Background: a petrol engine stands on a 3 mm steel mower deck, which hangs from upright plates near its sides. Two cross ribs, one ahead of the crankcase and one behind, carry the weight out to those plates.

What the rib must do:
1. Span the 487 mm between the plates' inner faces, standing on the deck.
2. Carry half of the 48 kg unit at three times its weight, about 710 N, taken at mid-span.
3. Stay under the engine's cooling fins, 59 mm above the deck.
4. Let water and cut grass escape at its ends, where lengthwise ribs close the corners.

Volume is 800 a year.

Standing on edge, a flat strip gives the most stiffness for its mass, and the deck below keeps it upright. I use 4 mm S235, laser cut and welded to the deck and to both plates.

The length is 487 mm, so the rib butts against the plates. At mid-span 710 N makes 710 × 0.487 / 4 = 86 N m. A height of 40 mm gives 4 × 40² / 6 = 1,067 mm³, so the rib alone sees 81 MPa, without help from the deck. That leaves 19 mm below the fins.

Both lower corners are cut off by 7 mm. The openings drain the corners that the lengthwise ribs would otherwise close, and let the weld seams run past. The rib is the same from either side, so it may face forward or back. It also fits upside down, which would close the drains, so the drawing must tell the welder to set the cut corners down on the deck.

CAD program (build123d, mm):

```python
"""Deck cross rib, drawn lying flat: x runs along it from mid-span, y is the height above the deck, z the thickness."""

from build123d import *

PLATE = 4
SNIPE = 7
INNER_Y = 250
END_FLOAT = 1.5
BUSH_FLANGE = 1
HANGER_Y = INNER_Y - BUSH_FLANGE - END_FLOAT - PLATE
BED_H = 40
UP = (0, 0, 1)


def outline(*corners):
    """A face through corners (x, y), or (x, y, radius) where a corner is rounded."""
    with BuildSketch() as sketch:
        Polygon(*[c[:2] for c in corners], align=None)
        for x, y, radius in [c for c in corners if len(c) == 3]:
            fillet(sketch.vertices().sort_by_distance((x, y, 0))[0], radius)
    return sketch.sketch


length = 2 * HANGER_Y

half = length / 2
with BuildPart() as plate:
    extrude(outline((SNIPE - half, 0), (half - SNIPE, 0), (half, SNIPE), (half, BED_H), (-half, BED_H), (-half, SNIPE)), PLATE, dir=UP)

result = plate.part
```
